- Links the ball nut of an electric cylinder to its rod, and holds the pads that stop both from turning.
- Datum: front face, on the axis.
- Rod: M28 × 1 male thread, 10 mm long, with a 29.95 mm shoulder on the front face.
- Nut: body 23.98 mm; its 40 mm flange seats at 21 mm, with four M3 screws on a 32 mm circle, 30° above and below level.
- Two pads, left and right: slots 21.02 mm high, seats 45 mm apart, reaching from 12 to 26.5 mm; one M3 screw each at 17.5 mm.
- Two split rings, 3 mm wide: a wear band of 32 mm bore near the front, and a magnet of 31 mm bore with its middle at 8 mm.
- Runs in a 35 mm bore with side channels 51 × 25 mm.
- Load: 1,130 N both ways, 2.0 N m, and up to 240 N sideways on the wear band.
- Yearly: 1,000.

Nut, rod and wear band must share one axis, so nut bore, thread and grooves are turned in one chucking from 6061-T6. The flange's seat is then turned from the other end, and the wings are milled, about that bore.

The body is 34.2 mm across, which leaves 0.4 mm to the bore all round, so only the wear band and pads touch. The wings are 45 × 21 mm. They also make room for the nut screws: on a 32 mm circle an M3 thread would break out of a 34.2 mm cylinder, but at 30° it lies inside the wing and its 6 mm root fillet with 1.3 mm to spare.

Behind the seat the wings run on for 5.5 mm beside the nut's flange, bored to 40.4 mm. That lengthens the pads without lengthening the carriage.

The weakest section under the rod's load is below the magnet's groove, 31 mm over a thread relief of 28.3. Its 126 mm² carry 1,130 N at 9 MPa.

The model, in FreeCAD:

```python
"""Carrier."""

import math
import FreeCAD as App
import Part
from FreeCAD import Vector

EDGE = 0.3  # edge break and lead-in
M2 = 2
M3 = 3
M4 = 4
TAP_DRILL = {M2: 1.6, M3: 2.5, M4: 3.3}
RELIEF_W = 1.6  # run-out groove of a fine thread
RELIEF_IN = 0.3  # above a female thread's diameter
ROD_THREAD = 28
CARRIER_D = 34.2
CARRIER_L = 21  # to the seat of the nut's flange
CARRIER_TAP_L = 9.4
WING_W = 45
WING_H = 21
WING_T = 9
WING_R = 6
HORN_L = 5.5  # the wings run on beside the nut's flange
RING_GROOVE_W = 3.15
BAND_ROOT = 32
BAND_AT = 1.5
MAGNET_ROOT = 31
MAGNET_MIDDLE = 8
MAGNET_AT = MAGNET_MIDDLE - RING_GROOVE_W / 2
PAD_L = WING_T + HORN_L
PAD_SCREW_AT = 17.5
PAD_TAP = 6.2
PAD_DRILL = 7.5
NUT_D = 24
NUT_FLANGE_D = 40
FLANGE_ROOM = NUT_FLANGE_D + 0.4
NUT_PCD = 32
NUT_ANGLES = (30, 150, 210, 330)
NUT_TAP = 6.2
NUT_DRILL = 7.2


def polar(radius, angle):
    return radius * math.cos(math.radians(angle)), radius * math.sin(math.radians(angle))


NUT_HOLES = [polar(NUT_PCD / 2, angle) for angle in NUT_ANGLES]


def round_step(d, z0, z1, at=(0, 0)):
    """A cylinder from z0 to z1."""
    return Part.makeCylinder(d / 2, z1 - z0, Vector(at[0], at[1], z0))


def groove(root, outer, z0, z1):
    """The ring to cut for a groove round the outside, down to the root diameter."""
    return round_step(outer + 2, z0, z1).cut(round_step(root, z0, z1))


def rims(part, *places):
    """The round edges at each (diameter, z)."""
    return [e for e in part.Edges if isinstance(e.Curve, Part.Circle)
            and any(abs(2 * e.Curve.Radius - d) < 1e-3 and abs(e.Curve.Center.z - z) < 1e-3
                    for d, z in places)]


def wing_section():
    r = CARRIER_D / 2
    x, y = WING_W / 2, WING_H / 2
    # centre of the fillet between the wing's flank and the round body
    cy = y + WING_R
    cx = math.sqrt((r + WING_R) ** 2 - cy ** 2)
    angle = math.degrees(math.atan2(cy, cx))
    tx, ty = polar(r, angle)
    dx, dy = polar(WING_R, (angle + 180 + 270) / 2)
    mx, my = cx + dx, cy + dy
    half = [
        Part.LineSegment(Vector(x, -y, 0), Vector(x, y, 0)).toShape(),
        Part.LineSegment(Vector(x, y, 0), Vector(cx, y, 0)).toShape(),
        Part.Arc(Vector(cx, y, 0), Vector(mx, my, 0), Vector(tx, ty, 0)).toShape(),
        Part.Arc(Vector(tx, ty, 0), Vector(0, r, 0), Vector(-tx, ty, 0)).toShape(),
        Part.Arc(Vector(-tx, ty, 0), Vector(-mx, my, 0), Vector(-cx, y, 0)).toShape(),
        Part.LineSegment(Vector(-cx, y, 0), Vector(-x, y, 0)).toShape(),
    ]
    other = [e.rotated(Vector(0, 0, 0), Vector(0, 0, 1), 180) for e in half]
    return Part.Face(Part.Wire(half + other))


end = CARRIER_L + HORN_L
wings = wing_section().extrude(Vector(0, 0, PAD_L))
wings.translate(Vector(0, 0, end - PAD_L))
carrier = round_step(CARRIER_D, 0, CARRIER_L - WING_T).fuse(wings).removeSplitter()
for tool in (
    round_step(FLANGE_ROOM, CARRIER_L, end),
    groove(BAND_ROOT, CARRIER_D, BAND_AT, BAND_AT + RING_GROOVE_W),
    groove(MAGNET_ROOT, CARRIER_D, MAGNET_AT, MAGNET_AT + RING_GROOVE_W),
    round_step(NUT_D, 0, CARRIER_L),
    round_step(ROD_THREAD, 0, CARRIER_TAP_L),
    round_step(ROD_THREAD + RELIEF_IN, CARRIER_TAP_L, CARRIER_TAP_L + RELIEF_W),
):
    carrier = carrier.cut(tool)
carrier = carrier.removeSplitter()
carrier = carrier.makeChamfer(EDGE, rims(carrier, (CARRIER_D, 0), (NUT_D, CARRIER_L)))

for at in NUT_HOLES:
    carrier = carrier.cut(round_step(M3, CARRIER_L - NUT_TAP, CARRIER_L, at))
    carrier = carrier.cut(round_step(TAP_DRILL[M3], CARRIER_L - NUT_DRILL, CARRIER_L, at))
for side in (-1, 1):
    start, inward = Vector(side * WING_W / 2, 0, PAD_SCREW_AT), Vector(-side, 0, 0)
    carrier = carrier.cut(Part.makeCylinder(M3 / 2, PAD_TAP, start, inward))
    carrier = carrier.cut(Part.makeCylinder(TAP_DRILL[M3] / 2, PAD_DRILL, start, inward))

result = carrier.removeSplitter()
Part.show(result)
```
